Each shoulder drive of a palletizing robot needs a part that joins motor, turret cheek and reducer on one axis; with two drives that makes 120 a year. Measure from the floor of the cheek's round recess, which is 313 mm across and 16 mm deep. Behind it the cheek has a 240.2 mm hole. The reducer's fixed carrier begins 22 mm behind the floor, with a centring recess of 240 mm, 7 mm deep, and 28 M16 threads on a 272 mm circle at 12° pitch, two places left free. The 22 mm include a shim of 1 mm between cheek and carrier, chosen at assembly. The floor of the centring recess is solid but for a 70 mm bore in its middle. It holds an O-ring of 4 mm cord on a 227 mm circle, in a groove 2.8 mm deep, which seals the grease in against the plate.

The motor stands on the outside, flush with the recess's mouth. It has a 114.3 mm spigot, four M12 screws on a 200 mm circle and a gear on its shaft that must run true in the reducer. Motor torque peaks at 119 N·m. Grease must reach the reducer from outside.

The motor's gear runs inside the reducer, so the motor has to centre on the reducer and not on the cheek. A long spigot does it: it passes the cheek's hole with play and enters the carrier's recess with 0.03 mm on the diameter. It is 28.7 mm long and stops 0.3 mm short of the recess's floor, so the flange seats first. Its end presses the O-ring from 4 to 3.1 mm and must be smooth there. Shims from 0.8 to 1.4 mm keep the gap open and the O-ring squeezed by at least 0.5 mm; beyond them the spigot's length must follow the shim.

The flange is 312 mm across and 16 mm thick, which fills the recess and spreads the heads of the 28 M16 screws over the cheek. Those screws clamp plate, cheek and carrier together, so the plate needs none of its own.

C45 plate takes this clamping and grinds well. The many holes and threads need a mill anyway, so the outline is milled there too. Then spigot and motor bore are ground in one holding, since their run-out goes straight into the gear.

Four M12 threads end blind in the thick middle. Two M8 grease ports run right through. They open against the solid floor of the carrier's recess, where grease would have only the 0.3 mm gap, 43 mm long, to reach the motor bore and the reducer, and a thin shim all but closes it. So a groove 7 mm wide and 3 mm deep runs in the spigot's end from each port to the motor bore. Both are milled in one line across the bore, and end 6 mm inside the O-ring's circle, so that the ring still meets a smooth face.

The model, in build123d:

```python
"""Motor plate. z = 0 is the motor's face, 16 mm outside the floor of the cheek's recess; the reducer lies toward -z.
CARRIER_Y and PLATE_Y are counted from the robot's middle plane."""

import math
from typing import NamedTuple
from build123d import *

LEAD_IN = 1
CENTRING = 0.03
CARRIER_Y = 218
PLATE_Y = 256
PLATE_D = 312
PLATE_T = 16
CARRIER_PILOT, CARRIER_RECESS = 240, 7   # the motor plate's spigot passes the cheek and centres in the reducer's carrier
PLATE_SPIGOT = PLATE_Y - PLATE_T - CARRIER_Y + CARRIER_RECESS - 0.3


class Motor(NamedTuple):
    side: float
    length: float
    flange: float
    spigot: float
    circle: float
    screw: int
    shaft: float
    shaft_l: float
    key: float


MAIN_MOTOR = Motor(174, 318, 18, 114.3, 100, 12, 42, 70, 12)
ARM_CARRIER_CIRCLE = 136
GREASE_CIRCLE = 104
GREASE_GROOVE_W, GREASE_GROOVE_DEEP = 7, 3   # in the spigot's end, from each grease port to the motor bore
SCREWS = {3: (0.5, 2.5, 3.4, 5.5, 2.5), 4: (0.7, 3.3, 4.5, 7, 3), 6: (1, 5, 6.6, 10, 5), 8: (1.25, 6.8, 9, 13, 6),
          10: (1.5, 8.5, 11, 16, 8), 12: (1.75, 10.2, 13.5, 18, 10), 16: (2, 14, 17.5, 24, 14)}
DRILL_POINT = 118
Z = Vector(0, 0, 1)


def polar(r, angle):
    return r * math.cos(math.radians(angle)), r * math.sin(math.radians(angle))


def circle_of(r, count, start=0):
    return [polar(r, start + 360 * k / count) for k in range(count)]


def on_top(points, z, centre=(0, 0)):
    return [Vector(centre[0] + x, centre[1] + y, z) for x, y in points]


def spun(section, at=Vector(), way=Z):
    """A half section of (radius, height) turned about way."""
    face = Face(Wire.make_polygon([(r, 0, h) for r, h in section]))
    return Plane(at, z_dir=way) * Solid.revolve(face, 360, Axis.Z)


def broken(section):
    """A half section whose third numbers, chamfers, are worked in."""
    points = []
    for k, node in enumerate(section):
        at, beside = Vector(*node[:2]), (section[k - 1], section[(k + 1) % len(section)])
        points += [tuple(at + (Vector(*n[:2]) - at).normalized() * node[2])[:2] for n in beside] if len(node) > 2 else [node]
    return points


def turned(section):
    """The sketch that a turned piece is revolved from."""
    return Plane.XZ * Face(Wire.make_polygon(broken(section)))


class Holes(NamedTuple):
    """Like holes: their mouths, the way into the metal, and (diameter, depth) from the mouth down."""
    kind: str
    at: list
    way: Vector
    steps: tuple
    blind: bool = False
    fine: float = 0

    @property
    def pitch(self):
        return self.fine or SCREWS[self.steps[0][0]][0]

    def solids(self):
        section, top = [(0, 0)], 0
        for d, depth in self.steps:
            section += [(d / 2, top, LEAD_IN) if self.kind == "bored" and not top else (d / 2, top), (d / 2, depth)]
            top = depth
        if self.kind == "bored":
            section[1:2] = [(section[1][0] + LEAD_IN, 0), (section[1][0], LEAD_IN)]
        tool = spun([*section, (0, top + self.blind * d / 2 / math.tan(math.radians(DRILL_POINT / 2)))])
        return [Plane(at, z_dir=self.way) * tool for at in self.at]


def clearance(at, way, m, depth, sunk=0):
    head = ((SCREWS[m][3] + (1 if m < 8 else 2), sunk),) if sunk else ()
    return Holes("drilled", at, way, (*head, (SCREWS[m][2], depth)))


def tapped(at, way, m, depth, through=False):
    pitch, core = SCREWS[m][:2]
    return Holes("tapped", at, way, ((m, depth),) if through else ((m, depth), (core, depth + math.ceil(3 * pitch))), not through)


def machine(*features):
    """Cuts holes into the part that is being built."""
    add([s for f in features for s in f.solids()], mode=Mode.SUBTRACT)


CARRIER_POINTS = [polar(ARM_CARRIER_CIRCLE, 108 + 12 * k) for k in range(28)]


def motor_points(motor):
    return circle_of(motor.circle, 4, 45)


MOTOR_PLATE_SECTION = [(MAIN_MOTOR.spigot / 2, -PLATE_T - PLATE_SPIGOT), ((CARRIER_PILOT - CENTRING) / 2, -PLATE_T - PLATE_SPIGOT, 1), ((CARRIER_PILOT - CENTRING) / 2, -PLATE_T),
                       (PLATE_D / 2, -PLATE_T), (PLATE_D / 2, 0), (MAIN_MOTOR.spigot / 2, 0, LEAD_IN)]
PLATE_GREASE = circle_of(GREASE_CIRCLE, 2, 90)
MOTOR_PLATE_HOLES = [clearance(on_top(CARRIER_POINTS, 0), -Z, 16, PLATE_T), tapped(on_top(motor_points(MAIN_MOTOR), 0), -Z, 12, 20),
                     Holes("tapped", on_top(PLATE_GREASE, 0), -Z, ((8, 12), (SCREWS[8][1], PLATE_T + PLATE_SPIGOT)))]


def lathe_piece(section, *holes):
    with BuildPart() as piece:
        revolve(turned(section), Axis.Z)
        if holes:
            machine(*holes)
    return piece.part


def make_motor_plate():
    with BuildPart() as plate:
        add(lathe_piece(MOTOR_PLATE_SECTION, *MOTOR_PLATE_HOLES))
        with BuildSketch(Plane.XY.offset(-PLATE_T - PLATE_SPIGOT)):   # one slot across the bore makes both grooves
            SlotCenterToCenter(2 * GREASE_CIRCLE, GREASE_GROOVE_W, rotation=90)
        extrude(amount=GREASE_GROOVE_DEEP, mode=Mode.SUBTRACT)
    return plate.part


result = make_motor_plate()
```
